The servo's arm turns the output into a pushrod's pull. Heights count from the end of the output's spline, positive upward.

The spline has 25 V serrations, 4.9 over 4.4 mm, and reaches down to -3.0. A 3.5 mm nose stands 0.7 above it, with an M2.5 thread for a screw with a head 5.0 mm wide and 2.1 high. The case's top is at -3.8. Nothing may rise above 7.

Pushrods hook in at 8.3, 12.1, 15.9 and 19.7 mm from the axis, through 1.6 mm holes, except 2.0 mm at the third. Stall torque is 0.29 N m, so the pull reaches 35 N at the first hole.

Customers push the arm on by hand and may refit it at another angle. It works outdoors. We need 30,000 a year.

Loads are light for a plastic arm. At the first hole, 35 N on 1.6 × 1.8 mm bears with 12 MPa. At the serrations, 290 / 2.33 = 124 N spreads over 25 flanks, or about 7 MPa. I mould it in unfilled PA6, which yields enough to be pushed on a socket 0.02 mm tight on the radius.

The hub is 7.4 mm wide, which leaves about 1.2 mm around the socket, and it ends 0.8 mm above the case. A lead-in helps the customer find the serrations.

The floor over the spline is 0.8 mm thick, a little more than the nose is high, so the screw clamps the plastic and not the nose. Its head sinks into a 5.9 mm counterbore. A rim with eight gussets surrounds that.

The arm is 1.8 mm thick and tapers from a 10.8 mm disc to a 5.2 mm tip, as the bending falls off outward. The top of the rim is at 4.1.

The part in build123d (millimetres):

```python
"""Horn. Its origin is the end of the spline, its arm lies along +x."""

import math
from build123d import *

LEAD_IN = 0.15
EDGE_BREAK = 0.1
SPLINE_D, SPLINE_ROOT_D, SPLINE_TEETH, SPLINE_LAND, SPLINE_L, SPLINE_TOP = 4.9, 4.4, 25, 0.06, 3.0, 33.8
SPLINE_POINT_D = 4.97
HORN_HUB_D, HORN_DISC_D, HORN_TIP_D = 7.4, 10.8, 5.2
ARM_TOP, ARM_T, ARM_EDGE_R = 37.3, 1.8, 0.3
RIM_D, RIM_H, COUNTERBORE_D, HORN_HOLE, HORN_FLOOR = 7.2, 0.6, 5.9, 3.7, 0.8
GUSSETS, GUSSET_T, GUSSET_L = 8, 0.6, 0.9
LINK_FIRST, LINK_PITCH, LINK_HOLES = 8.3, 3.8, (1.6, 1.6, 2.0, 1.6)
SPLINE_GRIP, SOCKET_LEAD_IN, HORN_TAPER = 0.02, 0.35, 0.05
UP = (Align.CENTER, Align.CENTER, Align.MIN)
DOWN = (Align.CENTER, Align.CENTER, Align.MAX)


def level(z):
    return Plane.XY.offset(z)


def countersink(at, d, depth=LEAD_IN, way=1):
    """A 45 degree lead-in at the mouth of a hole; way: 1 if the mouth looks up."""
    with Locations(Location(at, (0, 0, 0) if way > 0 else (180, 0, 0))):
        Cone(d / 2, d / 2 + depth, depth, align=DOWN, mode=Mode.SUBTRACT)


def serration(phase=0.0, grip=0.0):
    """The spline's flanks, with a tooth at the angle phase; grip: by how much a socket is smaller on its radius."""
    pitch, land = 360 / SPLINE_TEETH, math.degrees(SPLINE_LAND / SPLINE_D)
    tooth = [(SPLINE_ROOT_D, land - pitch / 2), (SPLINE_POINT_D, 0), (SPLINE_ROOT_D, pitch / 2 - land)]
    with BuildSketch() as outline:
        Polygon([Vector(d / 2 - grip, 0).rotate(Axis.Z, phase + k * pitch + turn) for k in range(SPLINE_TEETH) for d, turn in tooth], align=None)
    return outline.sketch


top = ARM_TOP - SPLINE_TOP
reach = LINK_FIRST + LINK_PITCH * (len(LINK_HOLES) - 1)
slant = math.acos((HORN_DISC_D - HORN_TIP_D) / 2 / reach)
flank = [(x + d / 2 * math.cos(slant), d / 2 * math.sin(slant)) for x, d in ((0, HORN_DISC_D), (reach, HORN_TIP_D))]
with BuildPart() as horn:
    with BuildSketch(level(top)):
        with BuildLine():
            (ax, ay), (bx, by) = flank
            Line((ax, -ay), (bx, -by))
            ThreePointArc((bx, -by), (reach + HORN_TIP_D / 2, 0), (bx, by))
            Line((bx, by), (ax, ay))
            ThreePointArc((ax, ay), (-HORN_DISC_D / 2, 0), (ax, -ay))
        make_face()
    extrude(amount=ARM_T, dir=(0, 0, -1))
    fillet(horn.edges().group_by(Axis.Z)[-1], ARM_EDGE_R)
    with Locations((0, 0, top - ARM_T)):
        Cone(HORN_HUB_D / 2 - HORN_TAPER, HORN_HUB_D / 2, top - ARM_T + SPLINE_L, align=DOWN)
    with Locations((0, 0, top)):
        Cylinder(RIM_D / 2, RIM_H, align=UP)
    with BuildSketch(Plane.XZ, mode=Mode.PRIVATE) as gusset:
        Polygon((COUNTERBORE_D / 2, top), (RIM_D / 2 + GUSSET_L, top), (RIM_D / 2, top + RIM_H), (COUNTERBORE_D / 2, top + RIM_H), align=None)
    with PolarLocations(0, GUSSETS):
        add(extrude(gusset.sketch, GUSSET_T / 2, both=True, mode=Mode.PRIVATE))
    with Locations((0, 0, HORN_FLOOR)):
        Cone(COUNTERBORE_D / 2 - HORN_TAPER, COUNTERBORE_D / 2, top + RIM_H - HORN_FLOOR, align=UP, mode=Mode.SUBTRACT)
    Cylinder(HORN_HOLE / 2, HORN_FLOOR, align=UP, mode=Mode.SUBTRACT)
    with BuildSketch():
        add(serration(grip=SPLINE_GRIP))
        Circle(SPLINE_D / 2 - SPLINE_GRIP, mode=Mode.INTERSECT)
    extrude(amount=SPLINE_L, dir=(0, 0, -1), mode=Mode.SUBTRACT)
    countersink((0, 0, -SPLINE_L), SPLINE_ROOT_D - EDGE_BREAK, SOCKET_LEAD_IN, way=-1)
    for k, d in enumerate(LINK_HOLES):
        with Locations((LINK_FIRST + k * LINK_PITCH, 0, top)):
            Cylinder(d / 2, ARM_T, align=DOWN, mode=Mode.SUBTRACT)

result = horn.part
```
